One block does three jobs at the rear left of a 3D printer: it locks a guide rod, holds a bearing and stops the gantry. 400 a year.

Datum: the rod's axis at the front face of the rear rail.
- Rod: 8 mm, pushed in from behind through the rail, rear end 0.5 ahead.
- Bearing: 16 outside, 5 wide, on a cross shaft 11.5 ahead and 22 above. Its outer face is 1.5 outboard, and the shaft runs on inboard. A 16 mm pulley turns just outboard of it, and its belt pulls 40 N forward.
- Rail: an M3 stud, 8 long, 39 above and 6 inboard, with a 4.5 collar; an M3 clearance hole 8.5 below. The case's ceiling is 47.5 above.
- A cover cap behind the rail needs two M3 threads, 9 to each side of the rod.
- Gantry: around the rod, its rearmost screw heads come to 27.1 ahead in normal use. They may go 4 further, no more. Its ribbon clamp reaches further back, to 24.9 ahead, but lies lower: its top is 15 below the rod's axis.

The shape joins two crossing bores to three kinds of screw, and 400 a year does not carry a mould. It is printed in ABS, and the two fits are reamed: 8.02 for the rod and 15.95 for the bearing, a light press.

The block is 24 long. That stops the gantry 3.1 past normal use, with 0.9 in hand, and gives the rod 23.5 mm of support. The underside is 13 below the rod's axis, so the ribbon clamp passes 2 beneath it. A set screw in an insert, from the inboard side, locks the rod.

The bearing sits in a cheek that ends 1.5 outboard. Beyond the cheek the block is only 11 high, which leaves 3 under the pulley.

The belt pulls at 22, between stud and lower screw, which are 47.5 apart. The stud takes 40 x 30.5/47.5 = 26 N and the screw 14 N. The stud's ear is 4 thick, with an 8 mm hole for a brass sleeve that keeps the nut's pressure off the ABS. Inserts give the cap and the lower screw metal threads.

The part in CadQuery (millimetres):

```python
"""Left corner block."""

import math
import cadquery as cq

T = 1.5
INSERT_HOLE = 4
LEAD_IN = 0.4
STUD_HOLE = 5.4
INSERT_DEPTH = 6
FOOT_LIMITER = (8, STUD_HOLE)
REAR_X = -195
BAND_Z = 328
BACK_X = REAR_X + T
PULLEY_MID = 4.5
ROD_SEAT = 8.02
FOOT_T = 4  # printed feet under the stud nuts
Y_ROD_Y = 163
Y_ROD_Z = 341
Y_BELT_Y = 170
Y_BELT_Z = 363
CROSS_X = -182
PULLEY_Y = Y_BELT_Y - PULLEY_MID
BEARING_Y = PULLEY_Y - 1  # outer face of the cross shaft's bearings
CAP_SCREWS = 18
CORNER_STUD, CORNER_L, CORNER_HALF, BEARING_SEAT, BEARING_W = (157, 380), 24, 14, 15.95, 5  # the blocks are the gantry's rear stop
CORNER_SCREW_DROP, CORNER_GRUB_X = 8.5, 15  # the block's own screw lies under the rod cap


def drill_point(d):
    return d / 2 / math.tan(math.radians(59))


def roof(d, depth):
    """Gives a hole that is printed lying 45 degree shoulders and a short bridge toward -y."""
    shoulder, bridge = d / 2 / math.sqrt(2), d / 2 + 0.2
    return (
        cq.Workplane(cq.Plane(origin=(0, 0, 0), xDir=(0, -1, 0), normal=(1, 0, 0)))
        .polyline([(0, 0), (shoulder, -shoulder), (bridge, bridge - 2 * shoulder), (bridge, 2 * shoulder - bridge), (shoulder, shoulder)])
        .close()
        .extrude(depth)
    )


shaft, face = (CROSS_X - BACK_X, Y_BELT_Z - Y_ROD_Z), Y_ROD_Y - BEARING_Y
stud = (Y_ROD_Y - CORNER_STUD[0], CORNER_STUD[1] - Y_ROD_Z)
bottom = BAND_Z - Y_ROD_Z
cheek_top, foot_top = shaft[1] + 11.5, stud[1] + 6.5

block = cq.Workplane("XY", origin=(CORNER_L / 2, 0, bottom)).box(
    CORNER_L, 2 * CORNER_HALF, 11 - bottom, centered=(True, True, False)
)
cheek = (
    cq.Workplane("XZ", origin=(0, CORNER_HALF, 0))
    .moveTo(0, 0)
    .lineTo(CORNER_L, 0)
    .lineTo(CORNER_L, cheek_top - 10)
    .tangentArcPoint((CORNER_L - 10, cheek_top), relative=False)
    .lineTo(FOOT_T, cheek_top)
    .lineTo(FOOT_T, foot_top)
    .lineTo(0, foot_top)
    .close()
    .extrude(CORNER_HALF - face)
)

# bearing seat with its lead-in and drill point, and the shaft's clearance hole
seat_r = BEARING_SEAT / 2
bearing = (
    cq.Workplane("XY", origin=(shaft[0], face, shaft[1]))
    .polyline([
        (0, 0),
        (seat_r + LEAD_IN, 0),
        (seat_r, LEAD_IN),
        (seat_r, BEARING_W),
        (6, BEARING_W + drill_point(BEARING_SEAT) - drill_point(12)),
        (6, 20),
        (0, 20),
    ])
    .close()
    .revolve(360, (0, 0), (0, 1))
)

rod_r = ROD_SEAT / 2
rod = (
    cq.Workplane("XY")
    .polyline([(0, 0), (0, rod_r + LEAD_IN), (LEAD_IN, rod_r), (CORNER_L, rod_r), (CORNER_L, 0)])
    .close()
    .revolve(360, (0, 0), (1, 0))
)

limiter = cq.Workplane("YZ").center(*stud).circle(FOOT_LIMITER[0] / 2).extrude(FOOT_T)
inserts = (
    cq.Workplane("YZ")
    .pushPoints([(-CAP_SCREWS / 2, 0), (CAP_SCREWS / 2, 0), (0, -CORNER_SCREW_DROP)])
    .circle(INSERT_HOLE / 2)
    .extrude(INSERT_DEPTH)
)
grub = (
    cq.Workplane("XZ", origin=(CORNER_GRUB_X, CORNER_HALF, 0))
    .circle(INSERT_HOLE / 2)
    .extrude(CORNER_HALF)
)

result = (
    block.union(cheek)
    .cut(bearing)
    .cut(rod)
    .cut(roof(ROD_SEAT, CORNER_L))
    .cut(limiter)
    .cut(inserts)
    .cut(grub)
)
```
